In a multi-rotor drone, each motor controller lies beside the power board, level with it. We need the link that carries current from one board to the other.

- Both boards are 1.6 mm thick. The link is soldered into a plated 1.7 mm hole in each, 5 mm apart between centres.
- Current: up to 20 A through each link.
- A second link of opposite polarity runs parallel, 3 mm away between centres; keep at least 1 mm of air.
- The boards shake with the motors.
- Every craft takes twelve, which makes 3,600 a year.

Twenty amperes over so short a way need copper section more than anything else. A 1.5 mm wire fits the 1.7 mm holes and has 1.77 mm². Its developed length is about 14 mm, so it has 0.14 milliohm and makes under 0.06 W at 20 A. A 0.8 mm wire would make some 0.2 W.

I bend it into a staple from tinned copper wire, so it drops into both holes and solders readily. The bends have a radius of 2.25 mm at the wire's middle, which is one wire diameter on the inside. Two of them just fit the 5 mm span. The top runs 3 mm above the boards, which leaves 0.75 mm of straight leg below each bend.

The ends stand 1 mm out below the boards for a full solder fillet. The neighbouring link stays 1.5 mm away in air.

CAD program (OpenSCAD, mm):

```openscad
// Supply bridge.

$fn = 96;

BOARD = 1.6;
SUPPLY_SPAN = 5;
BRIDGE_TAIL = 1;
SUPPLY_WIRE = 1.5;
SUPPLY_RISE = 3;
SUPPLY_BEND = 2.25;
span = SUPPLY_SPAN;
wire = SUPPLY_WIRE;
rise = SUPPLY_RISE;
bend = SUPPLY_BEND;

foot = -BOARD - BRIDGE_TAIL;
eps = 0.01;

// One leg and its bend, measured from the middle of the span.
module leg() {
    translate([span / 2, 0, foot])
        cylinder(h = rise - bend - foot + eps, d = wire);
    translate([span / 2 - bend, 0, rise - bend])
        rotate([90, 0, 0])
            rotate_extrude(angle = 90)
                translate([bend, 0])
                    circle(d = wire);
}

module bridge() {
    translate([span / 2, 0, 0]) {
        leg();
        mirror([1, 0, 0]) leg();
        translate([0, 0, rise])
            rotate([0, 90, 0])
                cylinder(h = span - 2 * bend + 2 * eps, d = wire, center = true);
    }
}

bridge();
```
